Each track of a small robot runs round a frame of two plates; this is the plate on the +x side, 20 a year. From the track's middle plane (x), the robot's nose (y) and the floor (z), four M8 axles lie at z = 47, y = 6, 97, 188 and 279. On each, a bush of 10.5 mm with a 12 x 1 flange reaches from the roller's bearing at x = 16 to the nut or screw head, 13 mm wide, at x = 20. The track's horns sweep out to x = 22. At z = 103, y = 131 and 171, the frame hangs on spacers with 8 mm spigots from x = 22.5 to 26, followed by a 10 mm rod end or washer. Two M5 guide rods with 21 mm springs stand at x = 34.5, y = 49 and 99, their feet at z = 86, each pressing down with up to 18 N. One roller may carry the whole 80 N robot over a sill, half of it on this plate.

The plate has to stay outside the horns, yet hold the bushes close to the rollers. So it starts at x = 22.5, and a cone at each axle reaches in to x = 17, just behind the bush's flange. Such cones, with spring seats on the other face, would mean much milling from solid; sintered PA12 grows them, and only the holes for bushes and spigots are reamed.

It is 9.5 mm thick, with a beam 28 mm high. The rear roller is the worst: 40 N × 100 mm on 1,241 mm³ gives 3.2 MPa where the beam leaves the tower, so a fivefold shock is still safe.

Screw force should stay off the nylon, which creeps. Hexagon pockets, 13.3 mm across flats, therefore go down to x = 20, where nut or head meets the bush. In the same way, sockets of 10.2 mm end at x = 26 on the spigots. The spring seat, 24 mm wide, has deep holes for M5 inserts, and below it a gusset that runs from one spring to the other.

The model, in build123d:

```python
"""Left side plate."""

from functools import cache
from build123d import *

FIT = 0.3
LEAD = 0.4  # lead-in chamfer
BIG_INSERT_D, BIG_INSERT_L = 6, 8  # M5 heat-set insert
LOCK_NUTS = {3: (5.5, 2.4, 4), 8: (13, 6.8, 9.2)}  # across flats, height of the hexagon, and over the nylon ring
CROSS_Y = (131, 171)
CROSS_Z = 103
CROSS_D = 10
KNUCKLE_R = 4.5
TREAD_H = 9
PIN_LEAD = 0.25
ROLLER_D = 67
ROLLER_HALF = 16
ROLLER_FIRST = 6
ROLLER_PITCH = 91
ROLLER_Y = [ROLLER_FIRST + k * ROLLER_PITCH for k in range(4)]
AXLE_Z, AXLE_SEAT = TREAD_H + KNUCKLE_R + ROLLER_D / 2, 20
PLATE_X, BEAM_Z, LOBE_R, TOWER_TOP, TOWER_REAR, PLATE_CORNER, PLATE_BLEND, GUSSET_H = (22.5, 32), (46, 74), 14.5, 112, 179, 8, 3, 12
CROSS_SEAT = 26
SPIGOT_D = 8
BUSH_D, BUSH_FLANGE, CONE_TIP_R = 10.5, (12, 1), 8.5
SPROCKET_Y = 74
SPRING_X, SPRING_SPAN, SEAT_W, SEAT_Z, SEAT_HUMP = 34.5, 50, 24, 86, 92
SPRING_D = 21
CUT = Mode.SUBTRACT
STANDING = (Align.CENTER, Align.CENTER, Align.MIN)
X = Vector(1, 0, 0)
Z = Vector(0, 0, 1)


def both(half, middle=0):
    return (middle - half, middle + half)


def posts(spots, way, d, length, mode=Mode.ADD):
    with Locations(*[Plane(spot, z_dir=way) for spot in spots]):
        Cylinder(d / 2, length, align=STANDING, mode=mode)


def holes(spots, way, d, depth, lead=0):
    posts(spots, way, d, depth, CUT)
    if lead:
        with Locations(*[Plane(spot, z_dir=way) for spot in spots]):
            Cone(d / 2 + lead, d / 2, lead, align=STANDING, mode=CUT)


def outline(points, radius=0):
    with BuildSketch(mode=Mode.PRIVATE) as sketch:
        Polygon(*points, align=None)
        if radius:
            fillet(sketch.vertices(), radius)
    return sketch.sketch


def prism(axis, span, section, mode=Mode.ADD):
    """A section, drawn in (y, z), (x, z) or (x, y), extruded along the third axis."""
    plane = {"x": Plane.YZ.offset(min(span)), "y": Plane.XZ.offset(-max(span)), "z": Plane.XY.offset(min(span))}[axis]
    extrude(plane * section, abs(span[1] - span[0]), dir=plane.z_dir, mode=mode)


def corners_in_turn(w, h):
    return [(-w / 2, -h / 2), (w / 2, -h / 2), (w / 2, h / 2), (-w / 2, h / 2)]


def rounded(a, b, radius):
    return Pos(sum(a) / 2, sum(b) / 2) * outline(corners_in_turn(abs(a[1] - a[0]), abs(b[1] - b[0])), radius)


def seat_outline():
    with BuildSketch(mode=Mode.PRIVATE) as sketch:
        with Locations((SPRING_X, 0)):
            SlotCenterToCenter(SPRING_SPAN, SEAT_W, rotation=90)
    return sketch.sketch


@cache
def make_left_side_plate():
    """The plate on the +x side of either track."""
    front, rear = ROLLER_Y[0] - LOBE_R, ROLLER_Y[-1] + LOBE_R
    seat = both((SPRING_SPAN + SEAT_W) / 2, SPROCKET_Y)
    axles, springs = [(y, AXLE_Z) for y in ROLLER_Y], [(SPRING_X, y) for y in both(SPRING_SPAN / 2, SPROCKET_Y)]
    with BuildPart() as plate:
        with BuildSketch(Plane.YZ.offset(PLATE_X[0])) as side:
            Polygon((front, AXLE_Z), (ROLLER_Y[0], BEAM_Z[0]), (ROLLER_Y[-1], BEAM_Z[0]), (rear, AXLE_Z), (rear, BEAM_Z[1]), (TOWER_REAR, BEAM_Z[1]), (TOWER_REAR, TOWER_TOP),
                    (seat[1] + 1, TOWER_TOP), (seat[1] + 1, SEAT_Z), (springs[0][1], SEAT_Z), (springs[0][1], BEAM_Z[1]), (front, BEAM_Z[1]), align=None)
            fillet([v for v in side.vertices() if (round(v.X, 1), round(v.Y)) in ((front, BEAM_Z[1]), (rear, BEAM_Z[1]), (TOWER_REAR, TOWER_TOP))], PLATE_CORNER)
            fillet([v for v in side.vertices() if (round(v.X), round(v.Y)) == (TOWER_REAR, BEAM_Z[1])], PLATE_BLEND)
            with Locations(*axles):
                Circle(LOBE_R)
        extrude(amount=PLATE_X[1] - PLATE_X[0])
        # Spring seat, with its hump and gusset
        prism("z", (BEAM_Z[1], SEAT_Z), Pos(0, SPROCKET_Y) * seat_outline())
        prism("x", (PLATE_X[0], SPRING_X + SEAT_W / 2), rounded(both(SPRING_SPAN / 2 - SPRING_D / 2 - 1, SPROCKET_Y), (BEAM_Z[1], SEAT_HUMP), PLATE_BLEND))
        prism("y", both(SPRING_SPAN / 2, SPROCKET_Y), outline([(PLATE_X[1], BEAM_Z[1]), (SPRING_X + SEAT_W / 2 - 2, BEAM_Z[1]), (PLATE_X[1], BEAM_Z[1] - GUSSET_H)]))
        holes([(x, y, SEAT_Z) for x, y in springs], -Z, BIG_INSERT_D, BIG_INSERT_L + 2)
        # Cones with reamed holes for the axle bushes, and hexagon pockets
        tip = ROLLER_HALF + BUSH_FLANGE[1]
        with Locations(*[Plane((PLATE_X[0], y, z), z_dir=-X) for y, z in axles]):
            Cone(LOBE_R - 1.5, CONE_TIP_R, PLATE_X[0] - tip, align=STANDING)
        holes([(tip, y, z) for y, z in axles], X, BUSH_D, PLATE_X[1], PIN_LEAD)
        with BuildSketch(Plane.YZ.offset(AXLE_SEAT)):
            with Locations(*axles):
                RegularPolygon((LOCK_NUTS[8][0] + FIT) / 2, 6, major_radius=False, rotation=30)  # an M8 nut
        extrude(amount=PLATE_X[1] - AXLE_SEAT, mode=CUT)
        # Reamed holes for the spacers' spigots, and sockets for the rods' ends or the cross screws' washers
        holes([(PLATE_X[0], y, CROSS_Z) for y in CROSS_Y], X, SPIGOT_D, PLATE_X[1], LEAD)
        holes([(PLATE_X[1], y, CROSS_Z) for y in CROSS_Y], -X, CROSS_D + 0.2, PLATE_X[1] - CROSS_SEAT, LEAD)
    return plate.part


result = make_left_side_plate()
```
